For 20,000 servo motors a year, we need the socket that takes the encoder cable's plug and keeps coolant out. Its datum is the centre of a flat seat on the motor's cover, with M2.5 threads at ±15.7, ±6.3, and an 11.2 mm hole with a flat 4.7 from centre; an 11 x 1.5 O-ring seals it. The plug enters an 11.6 bore, has a groove for a 1.6 x 0.9 key and a twist ring with two opposite 1.5 mm lugs that passes over a 14.6 outside; ten 0.6 mm pins stand in rows of three, four and three, at 2.3 pitch and 2 between rows, with tips 5.8 up and solder cups down to -3.

Ten fine pins need insulation, a seal and exact places, so the socket is moulded round them in PBT with 30% glass. The floor is 3 mm thick from shell to pilot and closes round each pin's collar.

A 38 × 19 mm plate spreads the four screws. Its underside has a gland 1.15 mm deep, which squeezes the O-ring by 23% once the plate lies on its seat. The pilot has a flat 4.6 mm from centre, so the socket goes on one way only.

The key in the shell rises to 8.1 mm, 2.3 mm above the pin tips. A plug held at the wrong angle stops there before it can bend a pin.

Two funnels in the shell's outer layer lead the lugs under hooks. Each pocket is 1.7 mm high at its nose for a 1.5 mm lug, and its roof rises 0.25 mm further in, so a pull on the cable seats the lug deeper. Slides in the mould form these hooks.

CAD program (build123d, mm):

```python
"""Signal socket."""

import math
from build123d import *

LEAD_IN = 0.4
COLLAR_H = 0.6
PLASTIC_DRAFT = 1
PLATE_W, PLATE_L, PLATE_R, PLATE_TOP, PLATE_X, PLATE_Y = 38, 19, 2.5, 2.5, 15.7, 6.3
SHELL_TOP, SHELL_ID, SHELL_OD, CAM_D = 9.1, 11.6, 13.2, 14.6
CAM_ANGLE, CAM_MOUTH, CAM_THROAT, CAM_FLOOR = 207, (-4.8, 6), 1.6, 4.2
HOOK_Z, HOOK_NOSE, HOOK_L, HOOK_DETENT = 5.9, 0.7, 3.9, 0.25  # the pockets take lugs of 1.5
SHELL_KEY_W, SHELL_KEY_H, SHELL_KEY_TOP = 1.6, 0.9, 8.1  # meets the plug 2.3 before the pins do
PIN_PITCH, PIN_ROW, PIN_D, PIN_TOP = 2.3, 2, 0.6, 5.8
SHELL_FLOOR, SPOUT_D, SPOUT_L, SPOUT_FLAT, PIN_CUP_D, PIN_TAIL = 2, 11, 1, 4.6, 1, -3
GLAND_D, GLAND_DEPTH = 15.2, 1.15  # for the O-ring on the pilot
CLEARANCE = {2: 2.4, 2.5: 2.9, 3: 3.4}
MIN_Z = (Align.CENTER, Align.CENTER, Align.MIN)
MAX_Z = (Align.CENTER, Align.CENTER, Align.MAX)


def polar(radius, angle):
    return radius * math.cos(math.radians(angle)), radius * math.sin(math.radians(angle))


def slope(length, angle):
    return length * math.tan(math.radians(angle))


def corners(x, y):
    return [(x, y), (-x, y), (-x, -y), (x, -y)]


PLATE_SCREWS = corners(PLATE_X, PLATE_Y)
PINS = [((k - (n - 1) / 2) * PIN_PITCH, row * PIN_ROW) for row, n in ((1, 3), (0, 4), (-1, 3)) for k in range(n)]


def drafted_pin(diameter, length, angle=PLASTIC_DRAFT / 2):
    """A core pin from z = 0 down, of that diameter at its tip."""
    with BuildPart() as pin:
        Cone(diameter / 2, diameter / 2 + slope(length, angle), length, align=MAX_Z)
    return pin.part


def hook_outline():
    """The pocket under a hook, seen along X. Its roof rises past the nose, so that a pull seats the lug and cannot turn it out."""
    throat = polar(CAM_D / 2, CAM_ANGLE)[1]
    nose, end, roof = throat + CAM_THROAT, throat + CAM_THROAT / 2 + HOOK_L, HOOK_Z + HOOK_DETENT
    with BuildSketch(Plane.YZ) as sketch:
        Polygon((throat, CAM_FLOOR), (end, CAM_FLOOR), (end, roof), (nose + 2 * HOOK_DETENT, roof), (nose, HOOK_Z), (throat, HOOK_Z), align=None)
    return sketch.sketch


def contact(pin_d, top, cup_d, collar_z, tail):
    """A round-nosed pin with its tail, and a collar that anchors and seals it in the socket's floor."""
    with BuildPart() as pin:
        with Locations((0, 0, collar_z)):
            Cylinder(pin_d / 2, top - collar_z, align=MIN_Z)
            Cylinder(max(pin_d, cup_d) / 2 + COLLAR_H / 3, COLLAR_H)
            Cylinder(cup_d / 2, collar_z - tail, align=MAX_Z)
        fillet(pin.edges().group_by(Axis.Z)[-1], 0.4 * pin_d)
    return pin.part


def make_signal_pin():
    return contact(PIN_D, PIN_TOP, PIN_CUP_D, (SHELL_FLOOR - SPOUT_L) / 2, PIN_TAIL)


with BuildPart() as socket:
    with BuildSketch(Plane.XY.offset(PLATE_TOP)):
        Circle(CAM_D / 2)
    extrude(amount=SHELL_TOP - PLATE_TOP, taper=PLASTIC_DRAFT / 2)
    # two funnels in the shell's thick outer layer lead the lugs of the plug's lock ring under two hooks
    with BuildPart(mode=Mode.PRIVATE) as bayonet:
        with BuildSketch(Plane.YZ.rotated((0, 0, CAM_ANGLE))):
            Polygon((CAM_MOUTH[0], SHELL_TOP), (-CAM_THROAT / 2 - 0.1, HOOK_Z + HOOK_NOSE), (-CAM_THROAT / 2, CAM_FLOOR), (CAM_THROAT / 2, CAM_FLOOR),
                    (CAM_MOUTH[1], SHELL_TOP), align=None)
        extrude(amount=CAM_D, dir=(*polar(1, CAM_ANGLE), 0))
        extrude(hook_outline(), CAM_D, dir=(-1, 0, 0))
        with Locations((0, 0, PLATE_TOP)):
            Cone(SHELL_OD / 2 + 0.05, SHELL_OD / 2 - 0.02, SHELL_TOP - PLATE_TOP, align=MIN_Z, mode=Mode.SUBTRACT)
    with PolarLocations(0, 2):
        add(bayonet.part, mode=Mode.SUBTRACT)
    with BuildSketch():
        RectangleRounded(PLATE_W, PLATE_L, PLATE_R)
    extrude(amount=PLATE_TOP, taper=PLASTIC_DRAFT)
    Cylinder(GLAND_D / 2, GLAND_DEPTH, align=MIN_Z, mode=Mode.SUBTRACT)
    with Locations((0, 0, GLAND_DEPTH)):  # the pilot
        add(drafted_pin(SPOUT_D - 0.05, GLAND_DEPTH + SPOUT_L, PLASTIC_DRAFT))
    with Locations((0, 0, SHELL_TOP)):
        add(drafted_pin(SHELL_ID - 0.1, SHELL_TOP - SHELL_FLOOR), mode=Mode.SUBTRACT)
    # the plug's key with its lead-in, and the flat that keys the pilot in the cover
    with BuildSketch(Plane.XY.offset(SHELL_FLOOR)):
        with Locations((0, SHELL_KEY_H - SHELL_ID / 2)):
            Rectangle(SHELL_KEY_W, SHELL_KEY_H + 0.4, align=(Align.CENTER, Align.MAX))
    extrude(amount=SHELL_KEY_TOP - SHELL_FLOOR, taper=PLASTIC_DRAFT / 2)
    chamfer(socket.edges().filter_by(GeomType.LINE).filter_by_position(Axis.Z, SHELL_KEY_TOP - 0.01, SHELL_KEY_TOP + 0.01).filter_by(Axis.X), LEAD_IN)
    with Locations((0, -SPOUT_FLAT, 0)):
        Box(SPOUT_D, 2, SPOUT_L, align=(Align.CENTER, Align.MAX, Align.MAX), mode=Mode.SUBTRACT)
    with Locations(*PLATE_SCREWS):
        Hole(CLEARANCE[2.5] / 2)
    with Locations(*PINS):
        add(make_signal_pin(), mode=Mode.SUBTRACT)

result = socket.part
```
